- A coloured trim ring that frames the hatch on top of a robotic mower and leads the eye and the hand down to it.
- Datum: ground under the drive axle's middle; x sideways (symmetric), y rearward, z up, in mm.
- Outer edge, fixed by styling, runs through (0, −145, 159), (109, −93, 200), (113, −48, 218), (102, 77, 230), (75, 192, 220), (0, 235, 214). The shell's pocket leaves 0.7 round it.
- Inner edge: (0, −98, 179), (62, −82, 189), (78, −25, 209), (72, 79, 216), (57, 173, 213), (0, 204, 214). The hatch leaves 0.8.
- The shell's deck takes 3.5 mm screws from below at (±98, −84, 167), (±92, −12, 198), (±83, 100, 198), (±30, 212, 198). None may show.
- The mower, 69 N, is laid on this ring for blade changes.
- Sun and rain for years; 30,000 a year.

Both edges are given, so the work lies in the surface between them and in what hides below. I mould the ring in orange ASA, which keeps its colour in sunlight and needs no paint.

Along the sides the top falls up to 14 mm from the outer edge to the hatch, so it reads as a dish there; at the front it climbs 20 mm, and at the tail both edges are level. It sags 0.6 mm midway. The skin is 2.5 mm thick. It turns down at both edges into lips about 2 mm thick, 7 mm deep outside and 8.5 mm inside. These stiffen the skin and close the view into the gaps.

Eight bosses, 7 mm across at the foot, reach down to the shell's two deck levels. They take the screws and carry the mower's weight to the deck when it lies on its back. Their blind holes are 13 to 28 mm deep, as the height above each allows.

The parting line follows the two hidden lower edges, and the gate sits under the front of the rim.

The part in CadQuery (millimetres):

```python
"""Ring."""

import math
import cadquery as cq

THIN = 2.5
RIB = 2
DRAFT, FINE_DRAFT = 1, 0.6
MID = (3.5, 2.7, 3.9, 7.5)
RIM = [(0, -145, 159), (64, -137, 164), (99, -118, 179), (109, -93, 200), (113, -48, 218), (109, 11, 229),
       (102, 77, 230), (91, 140, 226), (75, 192, 220), (44, 225, 215), (0, 235, 214)]
MOUTH = [(0, -98, 179), (38, -94, 182), (62, -82, 189), (75, -59, 200), (78, -25, 209), (76, 24, 215),
         (72, 79, 216), (66, 132, 214), (57, 173, 213), (33, 197, 214), (0, 204, 214)]
DECK_LOW, DECK_HIGH = 167, 198
RING_SCREWS = [(98, -84, DECK_LOW), (92, -12, DECK_HIGH), (83, 100, DECK_HIGH), (30, 212, DECK_HIGH)]
RING_HOLES = (28, 15, 22, 18)  # greatest depth of each screw's hole; the skin's underside ends the last two sooner, at about 20 and 13
HATCH_TOP_Y = 65


def lean(height, angle=DRAFT):
    return abs(height) * math.tan(math.radians(angle))


def both(places):
    """The places and their mirror images."""
    return [(side * x, *rest) for x, *rest in places for side in (1, -1)]


def peg(places, d, tip, root, angle=FINE_DRAFT):
    """Round bosses or holes along z: d across at the tip, growing toward the root."""
    wide, low = d / 2 + lean(root - tip, angle), min(tip, root)
    radii = (wide, d / 2) if root < tip else (d / 2, wide)
    cones = [cq.Solid.makeCone(*radii, abs(tip - root), cq.Vector(x, y, low)) for x, y in places]
    return cq.Workplane(obj=cq.Compound.makeCompound(cones))


def pilot_holes(places, depth, mouth):
    """Blind holes for 3.5 screws that enter from below."""
    return peg(places, MID[1] + 0.1 - 2 * lean(depth, FINE_DRAFT), mouth + depth, mouth)


def line_through(stations):
    """A closed, symmetric curve through the stations, as a function of the station number."""
    points = stations + [(-x, *rest) for x, *rest in stations[-2:0:-1]]
    poles, n = points, len(points)
    for _ in range(40):
        poles = [[(6 * v - a - b) / 4 for v, a, b in zip(points[i], poles[i - 1], poles[(i + 1) % n])] for i in range(n)]

    def at(u):
        i, t = math.floor(u), u % 1
        weights = (1 - t) ** 3, 3 * t ** 3 - 6 * t * t + 4, -3 * t ** 3 + 3 * t * t + 3 * t + 1, t ** 3
        return [sum(w * poles[(i + k - 1) % n][j] for k, w in enumerate(weights)) / 6 for j in range(len(points[0]))]
    return at


rim_line, mouth_line = map(line_through, (RIM, MOUTH))
LAST = len(RIM) - 1


def beside(line, u, out=0.0, up=0.0):
    """A point that lies out from a character line, and up from it."""
    (x, y, z), a, b = line(u), line(u - 0.01), line(u + 0.01)
    run = math.hypot(b[0] - a[0], b[1] - a[1])
    return cq.Vector(x + out * (b[1] - a[1]) / run, y - out * (b[0] - a[0]) / run, z + up)


def steps(count):
    return [LAST * k / count for k in range(count + 1)]


def level(row, z, size=1.0):
    """A row laid flat at height z, and scaled about the hatch's top."""
    return [cq.Vector(p.x * size, HATCH_TOP_Y + (p.y - HATCH_TOP_Y) * size, z) for p in row]


def flip(p):
    return cq.Vector(-p.x, p.y, p.z)


def inside(rows, wall):
    """The rows of a surface's inner face."""
    out = []
    for j, row in enumerate(rows):
        below, above, around = rows[max(j - 1, 0)], rows[min(j + 1, len(rows) - 1)], [flip(row[1]), *row, flip(row[-2])]
        out.append([p - (around[i + 2] - around[i]).cross(above[i] - below[i]).normalized() * wall for i, p in enumerate(row)])
    return out


def skin(*bands):
    """A solid from bands of rows. A row is half a closed curve; each band is one smooth face, lofted from
    where the band before it ends; the first and the last row are level. The curves start at the tail."""
    def curve(row):
        points = [*row[::-1], *(flip(p) for p in row[1:-1])]
        return cq.Wire.assembleEdges([cq.Edge.makeSpline(points, periodic=True, parameters=list(range(len(points) + 1)))])
    faces, end = [], []
    for band in bands:
        wires = end + [curve(row) for row in band]
        faces.append(cq.Solid.makeLoft(wires, len(wires) == 2).Faces()[0])  # the side, without the end caps
        end = wires[-1:]
    caps = [cq.Face.makeFromWires(curve(bands[0][0])), cq.Face.makeFromWires(end[0])]
    return cq.Solid.makeSolid(cq.Shell.makeShell([caps[0], *faces, caps[1]]))


def funnel(u, share, edge):
    """A point of the ring's top, that share of the way from the mouth to the rim, keeping edge away from both."""
    a, b = beside(mouth_line, u, edge, 0.2), beside(rim_line, u, -edge)
    return a + (b - a) * share - cq.Vector(0, 0, 2.4 * share * (1 - share))


def row_of(line, out, up, count=50):
    return [beside(line, u, out, up) for u in steps(count)]


def ring_outside():
    top = [[funnel(u, 1 - k / 5, RIB) for u in steps(50)] for k in range(6)]
    foot, throat = level([beside(rim_line, u, lean(rim_line(u)[2] - 135)) for u in steps(50)], 135), row_of(mouth_line, -0.3, -11)
    return cq.Workplane(obj=skin(
        [foot, row_of(rim_line, 0, -2)], [row_of(rim_line, -0.6, -0.6), top[0]], top[1:],
        [row_of(mouth_line, 0.6, -0.3), row_of(mouth_line, 0, -1.5)], [throat], [level(throat, 160, 0.3)]))


def ring_room():
    top = [[funnel(u, 1 - k / 5, RIB + 0.2) for u in steps(50)] for k in range(6)]
    under = [[cq.Vector(p.x, p.y, p.z - THIN * abs(THIN / (p.z - q.z))) for p, q in zip(*pair)] for pair in zip(top, inside(top, THIN))]
    brim, hub = row_of(rim_line, 8, -7), row_of(mouth_line, -4, -8.5)
    room = cq.Workplane(obj=skin(
        [level(brim, 130), brim], [row_of(rim_line, -RIB + 0.1, -7)], [under[0]], under[1:],
        [row_of(mouth_line, RIB - 0.1, -8.5)], [hub], [level(hub, 170, 0.35)]))
    posts = []
    for (x, y, z), depth in zip(RING_SCREWS, RING_HOLES):
        places = both([(x, y)])
        posts += peg(places, MID[3] - 0.5, z, 235).cut(pilot_holes(places, depth, z)).solids().vals()
    return room.cut(cq.Workplane(obj=cq.Compound.makeCompound(posts)))


ring = ring_outside().cut(ring_room())

result = ring
```
